Each drive tray needs an identity that a hand scanner can read when the tray is out of its bay: a barcode about 27 mm long and 5 high. It goes on the outer face of a plastic rail, in a field 40 mm long and 8 high where it may cover two openings of 3.4 x 1.7 mm and bridge the edges of two slots by up to 0.5 mm, and it must stay on through 500 insertions with only 0.35 mm between rail and bay wall, at 10 to 35 °C in service and -40 to 65 °C in storage.

With 0.35 mm to the wall, the identity has to be thin: a polyester label of 0.1 mm, die-cut from the roll, leaves 0.25 mm free. Polyester film is also stiff enough to lie flat over the small openings, where paper would sag or tear.

It measures 32.5 x 6.8 mm. That leaves 2.75 mm of blank margin at each end of the code and 0.9 mm above and below, and room in the field for placing it by hand.

The corners have a radius of 0.5 mm, because a square corner is the first to lift when the tray slides in and out.

The part in CadQuery (millimetres):

```python
"""Label."""

import cadquery as cq

LABEL_L = 32.5
LABEL_H = 6.8
LABEL_T = 0.1

# Barcode label, blank
result = (
    cq.Workplane("XY")
    .rect(LABEL_L, LABEL_H)
    .extrude(LABEL_T)
    .edges("|Z")
    .fillet(0.5)
)
```
